Inside a robot's base, a small circuit board, its backup cell and an earth bar need a carrier that comes out together with the rear plate. From the middle of that plate's inner face, two M3 screws come through at y = 7 and 21, z = -17. The carrier passes a window 96 wide and 58 high, centred on the plate, and a motor limits it to 100 mm ahead. The board has four M3 holes on 22 x 62, centred 48 ahead; the earth bar has two M3 holes 64 apart, 72 ahead; the cell's clip has one M3 screw 21 ahead at y = -15. Together they weigh under 0.2 kg. The yearly need is 1,000, and the place is dry.

Light parts on a short shelf call for bent sheet. I take 1.5 mm DC01, laser-cut, bent once and zinc plated.

The shelf is 84 wide, so it passes the 96 mm window, and it reaches 78 ahead of the plate, just past the earth bar. It lies 26 below the plate's middle, 3 above the window's lower edge, which leaves the height above it for the cell and the board.

Only a tab 26 wide is bent up, to a leg 14 high. It spans both screws, with 6 mm from each hole's centre to the tab's side. Sheet of 1.5 is too thin for useful M3 threads, so all holes are 4.2 for self-clinching nuts and standoffs. The fitter then needs only hex keys, with no loose nuts inside the base.

CAD program (CadQuery, mm):

```python
"""Battery tray. x = 0 is the rear plate's inner face, and ahead is -X; z = 0 is the shelf's underside, 26 below the plate's middle."""

import cadquery as cq


def both_sides(*spots):
    return [(x, side * y) for x, y in spots for side in (1, -1)]


CLINCH_HOLE = 4.2
BOX_TOP = 154
BOX_UNDER = 74
REAR_MID = (BOX_TOP + BOX_UNDER) / 2
TRAY_SCREWS = [(7, -17), (21, -17)]
TRAY_THICK, TRAY_RADIUS, TRAY_Z, TRAY_LEG, TRAY_TAB = 1.5, 1.5, 88, 14, (1, 27)
TRAY_HALF, TRAY_NECK, TRAY_LONG = 42, 10, 78
EARTH_BAR_X = -72
EARTH_BAR_HOLES = 64
EARTH_BAR_SCREWS = both_sides((EARTH_BAR_X, EARTH_BAR_HOLES / 2))
BOARD_HOLES = (22, 62)
BOARD_X = -48
BOARD_SCREWS = both_sides(*((BOARD_X + s * BOARD_HOLES[0] / 2, BOARD_HOLES[1] / 2) for s in (-1, 1)))
CLIP_SPOT = (-21, -15)

TRAY_LEG_HOLES = [(u, REAR_MID + v - TRAY_Z) for u, v in TRAY_SCREWS]

bend = TRAY_THICK + TRAY_RADIUS
shelf = (
    cq.Workplane("XY")
    .center(-(TRAY_LONG + TRAY_NECK) / 2, 0)
    .rect(TRAY_LONG - TRAY_NECK, 2 * TRAY_HALF)
    .extrude(TRAY_THICK)
    .edges("|Z")
    .fillet(3)
)
# The tab runs on from the shelf and bends up into the leg.
tab = (
    cq.Workplane("XZ", origin=(0, TRAY_TAB[0], 0))
    .moveTo(-TRAY_NECK, 0)
    .lineTo(-bend, 0)
    .tangentArcPoint((bend, bend))
    .lineTo(0, TRAY_LEG)
    .lineTo(-TRAY_THICK, TRAY_LEG)
    .lineTo(-TRAY_THICK, bend)
    .tangentArcPoint((-TRAY_RADIUS, -TRAY_RADIUS))
    .lineTo(-TRAY_NECK, TRAY_THICK)
    .close()
    .extrude(TRAY_TAB[0] - TRAY_TAB[1])
)
shelf_holes = (
    cq.Workplane("XY")
    .pushPoints([*BOARD_SCREWS, CLIP_SPOT, *EARTH_BAR_SCREWS])
    .circle(CLINCH_HOLE / 2)
    .extrude(TRAY_THICK)
)
leg_holes = (
    cq.Workplane("YZ")
    .pushPoints(TRAY_LEG_HOLES)
    .circle(CLINCH_HOLE / 2)
    .extrude(TRAY_THICK, both=True)
)

result = shelf.union(tab).cut(shelf_holes).cut(leg_holes)
```
